In a robot's wrist a servomotor stands over a reducer. This part joins them and closes the grease room between. Heights are from the top of the reducer's collar.

- Reducer: collar 222 mm across, body 160 mm across up to 36 mm, with an O-ring, then 130 mm across up to 58 mm. Twelve M8 screws on a 204 mm circle come up through the collar into the wrist housing.
- Housing: its lower face is at 10 mm, with a 186 mm bore 36 mm deep; above that at least 190 mm is free. On the model's +Y side a roof, its underside at 180 mm, reaches in to 70 mm from the axis; on +X and -Y the housing is open above.
- Motor: its face stands at 90 mm. Flange 130 mm square, 110 mm spigot 4 mm high, four M8 on a 145 mm circle. On its shaft a 38 mm sleeve runs in a 38 × 52 × 7 seal, whose inner side lies 20 mm below the motor's face.

Grease is filled, and air let out, from above with the motor in place. The motor weighs 11 kg and gives 39 N·m at peak; the screws clamp the reducer's 1,750 N·m through this part. Quantity: 400 a year.

Everything here is round and on one axis, so it is turned, from 6061-T6 bar. Aluminium keeps weight off the end of the arm.

A 10 mm flange, 222 mm across, lies between collar and housing, with twelve 9 mm holes for the M8 screws. Above it a 185.8 mm land guides the part in the housing with 0.2 mm play. Higher up the outside drops to 176 mm and stands free.

The 160 mm bore takes the reducer's body, and its O-ring seals there. The bore ends at 64 mm, 6 mm above the reducer. The roof is then 26 mm thick, enough for M8 threads 16 mm deep that do not break into the grease. The roof also holds the 52 mm seal seat and the motor's 110 mm recess, 5 mm deep for a 4 mm spigot.

Two M6 ports go through the roof 73 mm from the axis. The motor's flat sides end at 65 mm, so both plugs clear it. They stand a quarter turn apart, on -Y and +X, where the housing is open above. A port on +Y, opposite the first, would have its middle 3 mm behind the edge of the housing's roof, out of reach from above.

The model, in CadQuery:

```python
"""Motor adapter. Z points up to the motor, from the reducer's output flange face, which lies 34 mm below the top of the collar."""

import math
import cadquery as cq

WIDE_SLIP = 0.2
PITCH = {6: 1, 8: 1.25}  # ISO 261
CLEARANCE = {8: 9}  # ISO 273
DRILL_POINT = 140

# the servo
SERVO_SPIGOT = 110
SERVO_BOLT_CIRCLE = 145
SEAL_D = 52  # runs on the sleeve of the gear that the shaft carries

# the wrist reducer; lengths run from the output flange's face into the unit
REDUCER_BODY = 160
COLLAR = 222
COLLAR_TO = 34
COLLAR_BOLT_CIRCLE = 204
REDUCER_LENGTH = 92

SPIGOT_H = 4
SEAL_FLOOR = 20
POT_BORE = 186
ADAPTER_T = 10
WRIST_MOTOR_FACE = 124  # from the wrist reducer's flange face
ADAPTER_ROOF = REDUCER_LENGTH + 6
ADAPTER_PORTS = [(0, -73), (73, 0)]  # not on +Y, where the housing's roof would cover the plug
EDGE = 0.8


def pilot(m):
    """Diameter of the drill that opens a tapped hole."""
    return round(m - PITCH[m], 1)


def tapped(m, thread):
    """What a blind tapped hole takes away, down from its own origin."""
    r, depth = pilot(m) / 2, thread + 3 * PITCH[m]
    point = r / math.tan(math.radians(DRILL_POINT / 2))
    return (
        cq.Workplane("XZ")
        .polyline([(0, -depth - point), (r, -depth), (r, -thread), (m / 2, -thread), (m / 2, 0.5), (0, 0.5)])
        .close()
        .revolve(360, (0, 0), (0, 1))
        .val()
    )


collar_r, collar_top = COLLAR / 2, COLLAR_TO + ADAPTER_T
pot_r, pot_top = (POT_BORE - WIDE_SLIP) / 2, 70
neck_r = 176 / 2
spigot_r, spigot_floor = SERVO_SPIGOT / 2, WRIST_MOTOR_FACE - SPIGOT_H - 1
seal_r, seal_floor = SEAL_D / 2, WRIST_MOTOR_FACE - SEAL_FLOOR
bore_r = 44 / 2
body_r = REDUCER_BODY / 2

# Points (r, z) up the outside and down the inside, with every square outer corner chamfered.
profile = [
    (collar_r - EDGE, COLLAR_TO),
    (collar_r, COLLAR_TO + EDGE),
    (collar_r, collar_top - EDGE),
    (collar_r - EDGE, collar_top),
    (pot_r, collar_top),
    (pot_r, pot_top - EDGE),
    (pot_r - EDGE, pot_top),
    (neck_r, pot_top),
    (neck_r, WRIST_MOTOR_FACE - EDGE),
    (neck_r - EDGE, WRIST_MOTOR_FACE),
    (spigot_r + EDGE, WRIST_MOTOR_FACE),
    (spigot_r, WRIST_MOTOR_FACE - EDGE),
    (spigot_r, spigot_floor),
    (seal_r + EDGE, spigot_floor),
    (seal_r, spigot_floor - EDGE),
    (seal_r, seal_floor),
    (bore_r + EDGE, seal_floor),
    (bore_r, seal_floor - EDGE),
    (bore_r, ADAPTER_ROOF + EDGE),
    (bore_r + EDGE, ADAPTER_ROOF),
    (body_r, ADAPTER_ROOF),
    (body_r, COLLAR_TO + EDGE),
    (body_r + EDGE, COLLAR_TO),
]

collar_face = cq.Workplane("XY", origin=(0, 0, collar_top))
motor_face = cq.Workplane("XY", origin=(0, 0, WRIST_MOTOR_FACE))
motor_bolt = tapped(8, 16)

result = (
    cq.Workplane("XZ")
    .polyline(profile)
    .close()
    .revolve(360, (0, 0), (0, 1))
    .copyWorkplane(collar_face)
    .polarArray(COLLAR_BOLT_CIRCLE / 2, 15, 360, 12)
    .hole(CLEARANCE[8])
    .copyWorkplane(motor_face)
    .polarArray(SERVO_BOLT_CIRCLE / 2, 45, 360, 4)
    .cutEach(lambda loc: motor_bolt.moved(loc), True)
    .copyWorkplane(motor_face)
    .pushPoints(ADAPTER_PORTS)
    .cboreHole(pilot(6), 6, 13)
)
```
